- Place: on the lower journal of a vertical ball screw, between its bearing pair and the lock nut that clamps them.
- Datum: the lower face of the lower bearing. Journal diameter 10 mm.
- That bearing's inner ring measures about 15.1 mm outside; its outer ring, which stands still, begins at 15.5 mm.
- The journal's M10 × 1 thread begins 1 mm below the datum. The nut is 16 mm across flats and 5 mm high.
- A belt pulley starts 12 mm below the datum. The housing bore round all this is 22 mm.
- Axial load up to 480 N from the screw, plus the nut's clamping force. The part turns with the screw, at up to 2,250 rpm.
- One per machine, 400 a year.

The nut cannot bear on the bearing directly. Its corners reach about 18.5 mm and would rub the still outer ring, and the thread stops 1 mm short of the bearing.

A plain ring solves both. Its outside is 14.5 mm, so it presses on the inner ring only. Its 3 mm thickness puts the nut's face 2 mm past the start of the thread, so the nut tightens before the thread runs out. Ring and nut together take 8 of the 12 mm, leaving 4 mm to the pulley.

The 10.1 mm bore slides over the journal. The remaining face is π/4 × (14.5² − 10.1²) = 85 mm², so 480 N adds only 5.6 MPa.

I turn it from 303 stainless, which cuts cleanly and does not rust, then ream it and face both sides. The faces matter most: if they were not parallel, the nut would tilt the inner ring.

The model, in build123d:

```python
"""Bearing spacer. z = 0 is the lower face of the lower bearing, and z points down."""

from build123d import *

X, Y, Z, ORIGIN = Vector(1, 0, 0), Vector(0, 1, 0), Vector(0, 0, 1), Vector(0, 0, 0)
CUT = Mode.SUBTRACT
BEARING_7000 = (10, 26, 8)
SPACER_RING = 3


def facing(at, out, along=None):
    """The place of a piece whose own z points along out, and whose own x points along along."""
    return Plane(Vector(at), x_dir=along or (Y if abs(out.X) > 0.9 else X), z_dir=out).location


def boss(points, way, d, length, mode=Mode.ADD):
    with Locations(*[facing(point, way) for point in points]):
        Cylinder(d / 2, length, align=(Align.CENTER, Align.CENTER, Align.MIN), mode=mode)


def drill(points, way, d, depth):
    boss(points, way, d, depth, CUT)


with BuildPart() as spacer:
    boss([ORIGIN], Z, 14.5, SPACER_RING)
    drill([ORIGIN], Z, BEARING_7000[0] + 0.1, SPACER_RING)

result = spacer.part
```
